- Drives a 700 mm robot carp: it swings from side to side at about 0.5 Hz and should give way in the water like a real fin.
- Held upright between two jaws that close to a gap of 2.6 mm. Datum: the front wall of that gap; heights from the fish's base plane.
- Three M3 screws cross the gap at (14.3, 115), (16.3, 88) and (14.3, 61), as distance aft and height.
- The jaws end 14 mm aft near the top edge and 41 mm aft at mid-height.
- In cruise the water spreads about 0.6 N over the free part.
- Nothing limits it behind the jaws except the fish's total length, which leaves about 152 mm aft of the datum.
- Chlorinated pool water, sunlight at times. Two needed a year.

The fin has to bend, but not fold. I take 3 mm EPDM sheet of 80 Shore A, with a modulus of about 9 MPa. Over 100 mm of free length and 115 mm of height, 0.6 N bends it by 0.6 × 100³ / (8 × 9 × 259) = 32 mm. A 2 mm sheet would bend more than its own length by this sum, and 5 mm only about 7 mm, almost a stiff paddle. EPDM also stands chlorine and light.

The same 3 mm fills the 2.6 mm gap with 0.4 mm of squeeze, so the jaws grip the whole root. Three 3.4 mm holes take the screws.

The outline is a carp's forked tail, 139 mm high and 152 mm long, with a notch of about 42 mm between the lobes. It is flat, so a laser cuts it without a tool, and a new shape for a trial costs only a new file.

The model, in CadQuery:

```python
"""Tail fin, drawn lying flat: x points ahead, with the front wall of the gap at x = -221.7, and y is the height over the fish's base plane."""

import cadquery as cq

SHEET = 3  # rubber of 80 Shore A
TAIL_ROOT = -222  # the fin's front edge, between the jaws and 0.3 mm clear of the gap's front wall
TAIL_TOP = [(-236, 138), (-252, 135), (-269, 136), (-293, 147), (-321, 160), (-348, 167), (-374, 169)]
TAIL_UPPER_EDGE = [(-369, 144), (-358, 117), (-345, 96), (-332, 81)]
TAIL_LOWER_EDGE = [(-347, 66), (-359, 50), (-369, 33)]
TAIL_BOTTOM = [(-346, 30), (-318, 30), (-285, 33), (-255, 36), (-236, 37)]
M3_CLEAR = 3.4
TAIL_SCREWS = [(-236, 115), (-238, 88), (-236, 61)]  # from the right, through the fin

fin = (
    cq.Workplane("XY")
    .moveTo(*TAIL_TOP[0])
    .spline(TAIL_TOP[1:], includeCurrent=True)
    .spline(TAIL_UPPER_EDGE, includeCurrent=True)
    .spline(TAIL_LOWER_EDGE, includeCurrent=True)
    .spline(TAIL_BOTTOM, includeCurrent=True)
    .lineTo(TAIL_ROOT, TAIL_BOTTOM[-1][1])
    .lineTo(TAIL_ROOT, TAIL_TOP[0][1])
    .close()
    .pushPoints(TAIL_SCREWS)
    .circle(M3_CLEAR / 2)
    .extrude(SHEET)
)

result = fin
```
